The stacker's lift cylinder needs something to stand on, low between the two legs. Take the cylinder's axis as datum.

The legs' inner faces are 145 to each side; the legs are solid steel, from 22 to 77 above the floor. The bulkhead's rear face is 77 in front. The cylinder's foot is 64 across and stands 47 above the floor. It has two M8 threads, 17 deep, 19 to each side of the axis. Nothing may hang lower than 20 above the floor, and the carriage comes down 58 behind the axis.

At the relief valve's setting the cylinder pushes down with 39 kN. Indoor use; 300 needed a year.

The plate bridges the 290 mm between the legs and is welded to them and to the bulkhead. I size it as if the legs alone held it, free at the ends: 39.3 kN × 290 / 4 = 2.85 kN m. A section 115 wide and 25 thick has 11,980 mm³, so it sees 238 MPa. S355 of this thickness yields at about 345. A 20 mm plate would see 372.

It is a plain laser-cut rectangle. It reaches 38 behind the axis, 6 past the cylinder's foot, and its underside is level with the legs at 22.

Two countersunk M8 holes open downward, so no screw head hangs below the plate. They are drilled after welding, which keeps weld shrinkage out of the cylinder's position.

CAD program (CadQuery, mm):

```python
"""Foot plate. The cylinder's axis is at x = -17, y = 0, and the bulkhead lies toward +x; z = 0 is the underside, 22 above the floor."""

import cadquery as cq

SIDES = (-1, 1)  # near, far
CLEAR = {3: 3.4, 4: 4.5, 5: 5.5, 6: 6.6, 8: 9, 10: 11, 12: 13.5, 16: 17.5}  # ISO 273 holes
SUNK_HEAD = 2.24  # ISO 10642 head, in screw diameters
HEAVY = 25  # the plate's thickness
BULKHEAD_X = 60
LEG_Y = 195
LEG_W = 100
RAM_X = -17
FOOT_PLATE_BACK = -55
FOOT_SCREW_Y = 19


def sunk(face, points, d):
    """Holes for ISO 10642 screws."""
    return face.pushPoints(points).cskHole(CLEAR[d], round(SUNK_HEAD * d, 1), 90)


FOOT_PLATE_HOLES = [(0, s * FOOT_SCREW_Y) for s in SIDES]

plate = cq.Workplane("XY", origin=(FOOT_PLATE_BACK, LEG_W / 2 - LEG_Y, 0)).box(
    BULKHEAD_X - FOOT_PLATE_BACK, 2 * LEG_Y - LEG_W, HEAVY, centered=False
)
plate = sunk(plate.faces("<Z").workplane(origin=(RAM_X, 0, 0)), FOOT_PLATE_HOLES, 8)

result = plate
```
